Four of these carry a leg trainer on the floor, one on each end of its two cross tubes; that makes 12,000 a year. The tube is steel, 50 mm in diameter with a 1.2 mm wall, and its axis runs 45 above the floor. A 3.3 mm pilot hole in its top, 12 from the end, takes a 4.2 mm tapping screw, and a soft plug with a 14 mm head and a skirt for a 10.2 mm hole hides the screw. Underneath goes a round rubber pad, 55 across and 4 thick. Its raised ring, 53.4 in diameter and 6 high, has to grip inside the cap. In the worst case one foot carries 470 N. Floors are indoor ones, wiped with household cleaners, and shoes will knock against it.

A foot has to hold a round tube, a round pad and a hidden screw in one piece. At 12,000 a year that suits injection moulding. PP stands up to cleaners and knocks.

The tube slides 35 mm into a socket of 50.3 mm, which widens slightly toward the mouth so that a single slide can draw out. The skirt drops to 41 below the axis; the pad's 4 mm makes up the 45. Skirt and hollow have 1° of draft.

A solid block under the tube would sink and cool slowly, so the inside is hollow. The mouth wall, a thin rib and a 3 mm bridge near the tube's end cradle it instead. The hollow is about 52 wide at the bottom, so the pad's 53.4 ring is squeezed in and stays.

On top, an 18.5 mm boss gives the screw head a seat at 27.5 above the axis and the plug its recess. The nose is a quarter-round with nothing to catch a shoe.

The part in CadQuery (millimetres):

```python
"""End cap. The origin lies on the tube's axis, 1 beyond the tube's end; y points out toward the nose, z up, and the floor is at z = -45."""

import math
import cadquery as cq

TUBE_D = 50
TUBE_Z = 45
CAP_R = 28.5
CAP_WALL = 3
CAP_MOUTH = 36
CAP_DRAFT = 1
CAP_RIB = 2
CAP_SOCKET, CAP_BRIDGE_Y, CAP_BRIDGE_T = TUBE_D + 0.3, -6, 3  # the bridge that carries the tube's end over the pad
CAP_BOSS_Y, CAP_BOSS_D, CAP_BOSS_TOP, CAP_SEAT = -13, 18.5, 32.5, 27.5
PAD_T = 4
PAD_SPIGOT_H = 6
CAP_SKIRT = TUBE_Z - PAD_T
PLUG_D = 14
PLUG_SUNK = 1.3
PLUG_SKIRT = 3.4
WELL_D = 10.2
PLUG_PLAY = 0.4
TAPPING_CLEAR = 4.5


def tan(degrees):
    return math.tan(math.radians(degrees))


def polar(radius, degrees):
    return radius * math.cos(math.radians(degrees)), radius * math.sin(math.radians(degrees))


def turned(points, plane="XZ"):
    """A round solid from its half section: (radius, place along the axis)."""
    return cq.Workplane(plane).polyline(points).close().revolve(360, (0, 0, 0), (0, 1, 0))


def cone(diameter, z0, z1, draft):
    """A round boss or pin with that diameter at z0, which narrows by the draft toward z1."""
    return turned([(0, z0), (diameter / 2, z0), (diameter / 2 - abs(z1 - z0) * tan(draft), z1), (0, z1)])


def cap_section(radius):
    """Half of an end cap's section: a quarter circle on a skirt."""
    # The skirt flares by the draft, and doesn't draw in toward the floor
    shoulder = polar(radius, CAP_DRAFT)
    hem = (shoulder[0] + (CAP_SKIRT + shoulder[1]) * tan(CAP_DRAFT), -CAP_SKIRT)
    return (
        cq.Workplane("XZ")
        .moveTo(0, -CAP_SKIRT)
        .lineTo(*hem)
        .lineTo(*shoulder)
        .threePointArc(polar(radius, 45), (0, radius))
        .close()
    )


def end_cap_skin():
    nose = cap_section(CAP_R).revolve(180, (0, 0, 0), (0, 1, 0))
    arch = cap_section(CAP_R).extrude(CAP_MOUTH).mirror("YZ", union=True)
    boss = cone(CAP_BOSS_D, CAP_BOSS_TOP, CAP_R - 6, -4).translate((0, CAP_BOSS_Y, 0))
    return nose.union(arch).union(boss).faces(">Z").edges().fillet(0.8)


def end_cap_room():
    """The hollow under the tube, which leaves the mouth wall, a rib and a bridge as cradles."""
    inside = CAP_R - CAP_WALL
    room = cap_section(inside).revolve(180, (0, 0, 0), (0, 1, 0))
    for y0, y1 in ((-inside, 1), (CAP_WALL - CAP_MOUTH, -inside - CAP_RIB)):
        room = room.union(
            cq.Workplane("XY", origin=(0, (y0 + y1) / 2, -CAP_SKIRT))
            .rect(2 * inside + 1.2, y1 - y0 + 1)
            .extrude(CAP_SKIRT, taper=CAP_DRAFT)
        )
    head = CAP_BRIDGE_T / 2
    foot = head - CAP_SKIRT * tan(CAP_DRAFT / 2)
    bridge = (
        cq.Workplane("YZ", origin=(0, CAP_BRIDGE_Y, PAD_SPIGOT_H + 0.5 - CAP_SKIRT))
        .polyline([(-foot, 0), (foot, 0), (head, CAP_SKIRT), (-head, CAP_SKIRT)])
        .close()
        .extrude(CAP_R, both=True)
    )
    return room.cut(bridge)


def end_cap_socket():
    return turned([(0, 0), (CAP_SOCKET / 2, 0), (CAP_SOCKET / 2 + CAP_MOUTH * tan(CAP_DRAFT / 2), -CAP_MOUTH), (0, -CAP_MOUTH)], "XY")


def plug_well(top, floor, draft):
    """The recess for a screw plug, and the well under it."""
    mouth = top - PLUG_SUNK
    return turned([(0, top + 1), (PLUG_D / 2 + PLUG_PLAY, top + 1), (PLUG_D / 2 + PLUG_PLAY, mouth), (WELL_D / 2, mouth), (WELL_D / 2, mouth - PLUG_SKIRT),
                   (WELL_D / 2 - (mouth - PLUG_SKIRT - floor) * tan(draft), floor), (0, floor)])


result = (
    end_cap_skin()
    .cut(end_cap_room())
    .cut(end_cap_socket())
    .cut(plug_well(CAP_BOSS_TOP, CAP_SEAT, 1).translate((0, CAP_BOSS_Y, 0)))
    .cut(cq.Workplane("XY", origin=(0, CAP_BOSS_Y, 0)).circle(TAPPING_CLEAR / 2).extrude(CAP_BOSS_TOP))
)
```
